Design the box that protects and cools a motor's speed controller on a drone's arm, in rain and soot under the rotor's downwash; the board measures 116 by 36 mm, stands 28 mm tall, feeds 84 A in loaded hover and will be potted. A flat cover closes the box from below. From the middle of that cover's top face, a strap 50 mm wide inside holds the box by M3 screws from both sides, 10 mm up, 33 mm inboard and 20 mm outboard; three motor leads leave outboard through a rubber gland made for an opening 24 by 9 mm at the cover; an M6 breather enters the inboard end 19 mm up; and the motor's spinning rim begins 72 mm outboard. The yearly need is 600.

Heat has to leave through the box itself, so it is milled from solid 6061-T6, 134 × 50 × 40 mm, with the board under its roof. The outboard end stops 5 mm short of the motor's rim.

- The room is 122 × 44 × 30 mm and open below. It leaves 3 to 4 mm round the board for potting, which is poured with the box upside down. The pour must stop 7 mm deep: the breather's hole begins 30 − 19 − 3 = 8 mm from the roof, and a higher pour would block it. That covers the circuit board itself, which ends 5.6 mm from the roof; the capacitors and solder tabs stand out of the compound and need a coat of varnish. Its 6 mm corners suit an end mill.
- Ten slots across the roof, 4 mm wide and 7 mm deep, leave 2 mm fins. They add 10 × 2 × 7 × 50 = 7,000 mm² to a roof of 6,700, and 3 mm of metal stays above the room.
- Side walls of 3 mm give the M3 screws six turns of thread. End walls of 6 mm do the same for the breather and give the gland depth.

The outboard part of the roof is 5 mm lower and carries one low rib.

CAD program (CadQuery, mm):

```python
"""Controller housing."""

import cadquery as cq

TUBE_D = 50
ESC_SIZE = (134, 50, 40)
ESC_WALL = 3
ESC_END = 6
ESC_LID_T = 2
ESC_ROOM = 30
ESC_FINS, ESC_FIN_PITCH, ESC_SLOT, ESC_SCREWS, ESC_SCREW_Z = 10, 6, 4, (-33, 20), 40
ESC_CORNER, ESC_ROOM_CORNER, ESC_STEP, ESC_FIN_H, ESC_VENT_Z = 4, 6, (38, 5), 7, 19
ESC_RIB_X, ESC_RIB_H = (46, 52), 3
ESC_GROOVES = [-ESC_SIZE[0] / 2 + 4 + k * ESC_FIN_PITCH for k in range(ESC_FINS)]
CRADLE_GAP = 3
ESC_Z = TUBE_D / 2 + CRADLE_GAP + ESC_LID_T
ESC_NOTCH = (24, 9)


def block(xs, ys, zs):
    return cq.Workplane("XY", origin=(xs[0], ys[0], zs[0])).box(
        xs[1] - xs[0], ys[1] - ys[0], zs[1] - zs[0], centered=False
    )


length, width, high = ESC_SIZE

room = (
    cq.Workplane("XY")
    .box(length - 2 * ESC_END, width - 2 * ESC_WALL, ESC_ROOM, centered=(True, True, False))
    .edges("|Z")
    .fillet(ESC_ROOM_CORNER)
)
grooves = (
    cq.Workplane("XY", origin=(0, 0, high - ESC_FIN_H))
    .pushPoints([(x + ESC_SLOT / 2, 0) for x in ESC_GROOVES])
    .rect(ESC_SLOT, 2 * width)
    .extrude(ESC_FIN_H)
)
screws = (
    cq.Workplane("XZ")
    .pushPoints([(x, ESC_SCREW_Z - ESC_Z) for x in ESC_SCREWS])
    .circle(3 / 2)
    .extrude(width, both=True)
)
vent = cq.Workplane("YZ", origin=(-length / 2, 0, ESC_VENT_Z)).circle(6 / 2).extrude(ESC_END + 1)

housing = (
    cq.Workplane("XY")
    .box(length, width, high, centered=(True, True, False))
    .edges("|Z")
    .fillet(ESC_CORNER)
    .cut(block((ESC_STEP[0], length), (-width, width), (high - ESC_STEP[1], high)))
    .union(block(ESC_RIB_X, (-width / 2, width / 2), (high - ESC_STEP[1], high - ESC_STEP[1] + ESC_RIB_H)))
    .cut(grooves)
    .cut(room)
    .cut(block((length / 2 - 10, length), (-ESC_NOTCH[0] / 2, ESC_NOTCH[0] / 2), (0, ESC_NOTCH[1])))
    .cut(screws)
    .cut(vent)
)

result = housing
```
